We need the rear plate that closes the connector box of a welding robot's base and carries its one cable connector. Datum: plate centre, x across, y up. The box face is 91 mm high and 144 mm wide at its top, with a 116 x 60 mm window and six M4 threads at x = −64, 0, 64 and y = ±38. A rubber gasket lies between. The connector housing needs an 86 x 35 mm opening centred at y = −9, and has four 4.5 mm flange holes at x = ±51.5, y = 7 and −25. Inside, a battery holder, 56 x 16 mm, has two 3.4 mm holes at x = ±33, y = 21. Nobody can reach behind the plate once it is on. Dust, splashes and pulls on the cable. 400 a year.

The plate has to hold screws from both sides, with nobody behind it to hold a nut, so I thread the plate itself. That sets the thickness: 4 mm gives an M4 thread 5.7 turns and an M3 thread 8. It is also stiff enough to press a gasket between screws 64 and 76 mm apart. The threads of connector and battery holder go right through the plate, and the gasket does not seal them, so all six screws are set in thread lock, which also keeps out dust and splashes.

I take 5052-H32 sheet, which resists damp, and paint it. The outline, the opening and the six 4.5 mm clearance holes are laser-cut; the six small threads are drilled and tapped in a jig. The plate is 144 x 90 mm with 6 mm corners, so it stays within the box face. It overlaps the window by 14 mm at the sides and 15 mm above and below, which leaves the gasket a land on both sides of the screws. The battery holder clears the connector's opening by 4.5 mm.

CAD program (CadQuery, mm):

```python
"""Connector plate."""

import cadquery as cq

CLEAR = {2.5: 2.9, 3: 3.4, 4: 4.5, 5: 5.5, 6: 6.6, 8: 9}


def grid_of(xs, ys):
    return [(x, y) for x in xs for y in ys]


FOOT_T = 15
BOX_HIGH = 144
BOX_TOP = 106
BOX_SCREWS = grid_of((-64, 0, 64), (-38, 38))
PANEL_T, SOCKET_AT, SOCKET_CUT, SOCKET_SCREWS = 4, (0, -9), (86, 35), grid_of((-51.5, 51.5), (-16, 16))  # size 16 B bulkhead housing
BATTERY_AT, BATTERY_SCREWS = (0, 21), [(-33, 0), (33, 0)]


def rounded(w, h, r):
    """A plate with round corners, as thick as the panel."""
    return cq.Workplane("XY").rect(w, h).extrude(PANEL_T).edges("|Z").fillet(r)


PANEL = (BOX_HIGH, BOX_TOP - FOOT_T - 1, 6)

# threads are plain, at their major diameter
result = (
    rounded(*PANEL)
    .cut(rounded(*SOCKET_CUT, 3).translate((*SOCKET_AT, 0)))
    .faces(">Z").workplane(origin=(0, 0, PANEL_T))
    .pushPoints(BOX_SCREWS).hole(CLEAR[4])
    .faces(">Z").workplane(origin=(*SOCKET_AT, PANEL_T))
    .pushPoints(SOCKET_SCREWS).hole(4)
    .faces(">Z").workplane(origin=(*BATTERY_AT, PANEL_T))
    .pushPoints(BATTERY_SCREWS).hole(3)
)
```
